An omni wheel, 152.4 mm across, has two rows of six free rollers. This part carries one row. The same part, turned over, should carry the other, with its rollers half a pitch on.

Datum: the wheel's axle and its mid-plane. Roller axes lie tangent at radius 61.2 mm, 16 mm from the mid-plane. Each roller is 30 mm across and 44 mm long, on a hollow axle 45 mm long that takes an M4 screw. The other row's rollers come to within 1 mm of the mid-plane.

The two hubs meet at the mid-plane, on a 26 mm spigot. They are clamped between a flange face and a 55 mm disc, each 11 mm from it, by three M5 screws on a 36 mm circle.

One roller may take 550 N, and the wheel 8.2 N m. Indoor floors, some damp; 600 pieces a year.

Six forks on a dished web would waste much metal if milled from solid. At 600 a year a wax die pays, so I investment cast it in A356, then mill the hub and roller pockets and drill the axle holes in a jig.

The hub is 11 mm thick and the web dishes outward to the roller plane. The ears stand 45.1 mm apart, 0.1 mm more than the axle. The M4 screw passes one ear and threads into the other, so it draws them onto the axle. Each ear is 4.95 mm thick; when the floor touches near a roller's end, one ear takes most of the load, and even all 550 N on a 4 mm screw presses it with only 28 MPa.

The pocket floor clears the roller by 1.5 mm at its middle. The rim stops at radius 72.5 mm, 3.7 mm short of the floor.

Six hub holes stand 15° from the rollers. Turning one star over therefore shifts its row by 30°, half a pitch.

The part in build123d (millimetres):

```python
"""Wheel star."""

import functools
import math
from build123d import *

CLEAR = {2: 2.4, 3: 3.4, 4: 4.5, 5: 5.5, 6: 6.6, 8: 8.5}
WHEEL_D = 152.4
ROW = 16
ROLLERS = 6
ROLLER_D = 30
ROLLER_CIRCLE = (WHEEL_D - ROLLER_D) / 2
SPACER_L = 22.5
EAR_IN, EAR_OUT, EAR_R, EAR_HOLE, STAR_R = SPACER_L + 0.05, 27.5, 6.5, 4.2, 72.5
POCKET_FLOOR, POCKET_CORNER, POCKET_R, FORK_ROOT_R = 44.7, 50, 3.2, 2
HUB_T = 11
HUB_R = 29
HUB_BORE = 26
HUB_CIRCLE = 36
DISH_R = 52
STAGGER = 90 / ROLLERS  # each star stands this far from its screws, so the rows are half a pitch apart
UP, DOWN = (Align.CENTER, Align.CENTER, Align.MIN), (Align.CENTER, Align.CENTER, Align.MAX)


def tan(angle):
    return math.tan(math.radians(angle))


def polar(radius, angle, t=0):
    c, s = math.cos(math.radians(angle)), math.sin(math.radians(angle))
    return radius * c - t * s, radius * s + t * c


def turned(*profile):
    """A round piece from its half section of (radius, z)."""
    with BuildPart() as piece:
        with BuildSketch(Plane.XZ):
            Polygon(*profile, align=None)
        revolve(axis=Axis.Z)
    return piece.part


def roller_pocket(stock=0):
    """The room for the roller that lies on +x."""
    side, radius = EAR_IN - stock, POCKET_R
    with BuildSketch() as pocket:
        with BuildLine():
            ThreePointArc((POCKET_CORNER - 2.3 + stock, -side), (POCKET_FLOOR + stock, 0), (POCKET_CORNER - 2.3 + stock, side))
            Polyline((POCKET_CORNER - 2.3 + stock, side), (WHEEL_D / 2 + 5, side), (WHEEL_D / 2 + 5, -side), (POCKET_CORNER - 2.3 + stock, -side))
        make_face()
        fillet(pocket.vertices().group_by(Axis.X)[0], radius)
    return pocket.sketch


@functools.cache
def star_casting():
    face, back = ROW + EAR_R, ROW - EAR_R
    with BuildSketch() as fork:
        root = EAR_OUT * 2
        Polygon((root, 0), (root + 40, -40 * tan(30)), (root + 40, 40 * tan(30)), align=None)
        fillet(fork.vertices().sort_by(Axis.X)[0], FORK_ROOT_R)
    with BuildPart() as star:
        with BuildSketch(Plane.XZ) as section:
            with BuildLine():
                Polyline((STAR_R - EAR_R, back), (DISH_R + 2, back), (HUB_R + 3, 1), (HUB_R, -1), (HUB_BORE / 2 - 1, -1), (HUB_BORE / 2 - 1, HUB_T + 1.5), (HUB_R + 5, HUB_T + 1.5), (DISH_R, face), (STAR_R - EAR_R, face))
                ThreePointArc((STAR_R - EAR_R, face), (STAR_R, ROW), (STAR_R - EAR_R, back))
            make_face()
            for corner, radius in (((DISH_R, face), 20), ((DISH_R + 2, back), 20), ((HUB_R + 5, HUB_T + 1.5), 12)):
                fillet(section.vertices().sort_by_distance(corner)[0], radius)
        revolve(axis=Axis.Z)
        with BuildSketch():
            with PolarLocations(0, ROLLERS):
                add(roller_pocket(0.8))
            with PolarLocations(0, ROLLERS, 180 / ROLLERS):
                add(fork.sketch)
        extrude(amount=2 * ROW, mode=Mode.SUBTRACT)
    return star.part


AXLES = [Rot(0, 0, k * 360 / ROLLERS) * Pos(ROLLER_CIRCLE, 0, ROW) * Rot(-90, 0, 0) for k in range(ROLLERS)]
STAR_HOLES = [polar(HUB_CIRCLE / 2, k * 60 - STAGGER) for k in range(6)]

with BuildPart() as star:
    add(star_casting())
    Cylinder(HUB_R + 5, 2, align=DOWN, mode=Mode.SUBTRACT)
    with Locations((0, 0, HUB_T)):
        Cylinder(HUB_R, ROW, align=UP, mode=Mode.SUBTRACT)
    add(turned((0, 0), (HUB_BORE / 2 + 0.5, 0), (HUB_BORE / 2, 0.5), (HUB_BORE / 2, HUB_T), (0, HUB_T)), mode=Mode.SUBTRACT)
    with BuildSketch():
        with PolarLocations(0, ROLLERS):
            add(roller_pocket())
    extrude(amount=2 * ROW, mode=Mode.SUBTRACT)
    with Locations(*STAR_HOLES):
        Cylinder(CLEAR[5] / 2, HUB_T, align=UP, mode=Mode.SUBTRACT)
    with Locations(*AXLES):  # each axle screw passes one ear and threads into the other
        Cylinder(EAR_HOLE / 2, EAR_OUT, align=UP, mode=Mode.SUBTRACT)
        Cylinder(2, EAR_OUT + 1, align=DOWN, mode=Mode.SUBTRACT)

result = star.part
```
